A servo motor's power connector is too deep for the motor's wall, so it needs a hollow stand. Datum: the middle of the stand's foot, z up, y towards the motor's rear.

Below is a flat painted face with a gasket and four M3 threads at 44 mm across by 25 mm along. The flat ends at y = 20. Three leads come up at y = 11.8 through a bush head 18.1 x 7.1 mm. An earth lug is screwed down at x = 11, y = 4.

On top sits a connector with a 38 mm square flange, M3 screws on a 29.4 mm square, a 28.6 mm barrel 8 mm deep and solder cups to 13 mm. Its seat may be at most 35 mm up. Four leads need room for loops of 80 to 90 mm, so that the connector can be soldered above the stand.

Coolant spray, IP65; 20,000 pieces yearly.

The height comes from the solder cups. They reach 13 mm down, and the lead loops need space below and around them, so I make the stand 24 mm high, well under the 35 allowed.

It is an A380 die casting, milled on the two gasket faces. The inside is an eight-sided room, 34 x 35 mm at the foot. The cut corners leave metal for M3 threads 6.2 deep under the connector's flange, while the middle stays open for bush, lug and loops. The top is 3 mm thick with a 30 mm hole for the barrel.

The foot is 52 mm wide and 2.5 thick, so its four screws stand outside the walls. Flutes run up the body above them, which lets a driver reach straight down. A gusset between the flutes on each side stiffens the thin foot. Walls draft 1.5° outside, 1° in the flutes and 2° inside, so both halves of the die release.

The model, in CadQuery:

```python
"""Pedestal."""

from math import radians, tan
import cadquery as cq

STOCK = 0.5
DRAFT = 1.5
CORE_DRAFT = 3
CLEAR = {3: 3.4, 4: 4.5, 6: 6.6}
TAP_DRILL = {3: 2.5, 4: 3.3, 6: 5}
PITCH = {3: 0.5, 4: 0.7, 6: 1}
PIN_DRAFT = 2
PEDESTAL_W = 40
PEDESTAL_H = 24
PEDESTAL_R = 2
FOOT_W = 52
FOOT_T = 2.5
FOOT_PITCH = (44, 25)
PAD_W, PAD_H, PAD_PROUD = 10, 2, 0.5  # at the foot of the front wall
FLUTE_R, FLUTE_X, GUSSET_W, GUSSET_H, GUSSET_TO = 5.5, 22.8, 11, 5.5, 24
PEDESTAL_ROOM, PEDESTAL_TOP_T = [(17, 6), (7.5, 17.5)], 3
SHELL_PITCH = 29.4
SHELL_WAY = 30
SHELL_TAP = 6.2


def corners(w, h):
    return [(sx * w / 2, sy * h / 2) for sx, sy in ((1, 1), (-1, 1), (-1, -1), (1, -1))]


def lean(height, angle):
    return height * tan(radians(angle))


def level(z):
    return cq.Workplane("XY", origin=(0, 0, z))


def rounded_rect(w, h, radius):
    return cq.Sketch().rect(w, h).vertices().fillet(radius)


def drill_depth(size, tap_depth):
    return round(tap_depth + 2 * PITCH[size], 1)


def tapped(size, depth):
    """A blind hole down from z = 0 with a 140 degree point; a thread stands at its major diameter."""
    r, deep = TAP_DRILL[size] / 2, drill_depth(size, depth)
    return (
        cq.Workplane("XZ")
        .polyline([(0, 0), (size / 2, 0), (size / 2, -depth), (r, -depth), (r, -deep), (0, -deep - lean(r, 20))])
        .close()
        .revolve(360, (0, 0, 0), (0, 1, 0))
    )


SHELL_HOLES = corners(SHELL_PITCH, SHELL_PITCH)
FOOT_HOLES = corners(*FOOT_PITCH)


def octagon(quarter):
    half = quarter + [(-x, y) for x, y in reversed(quarter)]
    return half + [(-x, -y) for x, y in half]


def pedestal_casting():
    body = (
        level(-STOCK)
        .placeSketch(rounded_rect(PEDESTAL_W, PEDESTAL_W, PEDESTAL_R))
        .extrude(PEDESTAL_H + 2 * STOCK, taper=DRAFT)
    )
    flutes = (
        level(FOOT_T)
        .pushPoints(corners(2 * FLUTE_X, FOOT_PITCH[1]))
        .circle(FLUTE_R - 0.2)
        .extrude(PEDESTAL_H, taper=-1)
    )
    foot = (
        level(-STOCK)
        .placeSketch(rounded_rect(FOOT_W, PEDESTAL_W, PEDESTAL_R))
        .extrude(FOOT_T + STOCK, taper=DRAFT)
    )
    gussets = (
        level(FOOT_T)
        .rect(2 * GUSSET_TO, GUSSET_W)
        .workplane(offset=GUSSET_H)
        .rect(PEDESTAL_W - 1, GUSSET_W - 0.5)
        .loft(ruled=True)
    )
    pad = (
        cq.Workplane("XY", origin=(0, -PEDESTAL_W / 2 + PAD_PROUD, -STOCK))
        .placeSketch(rounded_rect(PAD_W, 4 * PAD_PROUD, PAD_PROUD))
        .extrude(PAD_H + STOCK, taper=CORE_DRAFT)
    )
    outline = octagon(PEDESTAL_ROOM)
    room = (
        level(-STOCK)
        .placeSketch(cq.Sketch().polygon(outline + outline[:1]).vertices().fillet(2))
        .extrude(PEDESTAL_H - PEDESTAL_TOP_T + STOCK, taper=PIN_DRAFT)
        .faces(">Z")
        .edges()
        .fillet(0.8)
    )
    return body.cut(flutes).union(foot).union(gussets).union(pad).cut(room)


pedestal = (
    pedestal_casting()
    .intersect(level(0).box(2 * FOOT_W, 2 * FOOT_W, PEDESTAL_H, centered=(True, True, False)))
    .cut(level(0).circle(SHELL_WAY / 2).extrude(PEDESTAL_H))
    .cut(level(0).pushPoints(FOOT_HOLES).circle(CLEAR[3] / 2).extrude(FOOT_T))
)
for x, y in SHELL_HOLES:
    pedestal = pedestal.cut(tapped(3, SHELL_TAP).translate((x, y, PEDESTAL_H)))

result = pedestal
```
